A free-standing therapy frame has upright legs of 48.3 mm steel pipe, tied together by horizontal braces of 26.9 x 2.6 mm steel pipe that meet them at right angles. Design the piece that ends a brace: measured from the leg's centre line, the brace pipe is cut square at 45 mm, and an M10 x 70 socket screw comes through a sleeve in the leg with its head seated 22.3 mm on the far side. When someone leans on the frame the joint takes about 500 N of push or pull along the brace; it must come apart on site with a hex key, and 160 are needed a year.

The pipe's 2.6 mm wall can't take an M10 screw, so the joint needs a solid end with a thread. I turn it from S235 bar, which welds to the brace.

The body has the pipe's own diameter, 26.9 mm, so the joint runs through flush. A spigot of 21.3 mm enters the 21.7 mm bore for 14 mm and centres the piece for welding; its tip is chamfered 1 mm.

The other end gets a milled saddle of 24.15 mm radius, which lies on the round leg and keeps the brace from turning about the screw. A flat end would touch the leg only along a line.

The M10 thread runs right through. The screw reaches 70 - 22.3 = 47.7 mm past the leg's centre line, and the metal starts at 24.15 mm. That leaves 23.5 mm of engagement, more than twice the screw's diameter and ample for 500 N.

The part in build123d (millimetres):

```python
"""Brace end."""

from functools import cache
from build123d import *

CUT = Mode.SUBTRACT
PIPE_D = 48.3
BRACE_D, BRACE_WALL, BRACE_SADDLE, BRACE_SET, BRACE_SPIGOT = 26.9, 2.6, 21, 45, 14


def half_section(*points):
    """The half section of a turned piece, from (radius, z) corners."""
    return Plane.XZ * Face(Wire.make_polygon([(r, z, 0) for r, z in points]))


@cache
def make_brace_end():
    """z from the leg's middle; the saddle lies along x."""
    r, spigot, tip = BRACE_D / 2, BRACE_D / 2 - BRACE_WALL - 0.2, BRACE_SET + BRACE_SPIGOT
    with BuildPart() as end:
        revolve(half_section((5, BRACE_SADDLE), (r, BRACE_SADDLE), (r, BRACE_SET), (spigot, BRACE_SET), (spigot, tip - 1), (spigot - 1, tip), (5, tip)))
        Cylinder(PIPE_D / 2, 2 * BRACE_D, rotation=(0, 90, 0), mode=CUT)
    return end.part


result = make_brace_end()
```
